Between the rim of a robot joint's housing and its plastic cover runs a flat gap that must keep out dust and splashes to IP54. The rim is 101 mm inside and 107 mm outside; the cover has a locating lip, 100.8 mm across at its root. Hard stops hold the two faces 2 mm apart, whatever the seal does, and three small screws on a 64 mm circle supply all the closing force. The cover is opened for service, and 1,600 seals are needed a year.

With only three screws well inside the rim, the seal has to be soft, or the cover would bow between them. A ring of closed-cell foam, 3 mm thick, is squeezed by a third in the 2 mm gap. That 1 mm also absorbs errors in the height of the stops and in the moulded face.

Its bore is 100.8 mm, so the cover's lip centres it during assembly and no adhesive is needed. The outside is 107 mm, flush with the rim. This makes a band 3.1 mm wide that covers the whole land.

The shape is flat with a constant section, so a steel-rule die cuts it from sheet.

CAD program (FreeCAD, mm):

```python
"""Large cap gasket."""

import FreeCAD as App
import Part
from FreeCAD import Vector

RIM_W = 3
GASKET_T = 3

rim_r = 53.5
mouth = rim_r - RIM_W

gasket = Part.makeCylinder(rim_r, GASKET_T).cut(Part.makeCylinder(mouth - 0.1, GASKET_T))

result = gasket
Part.show(result)
```
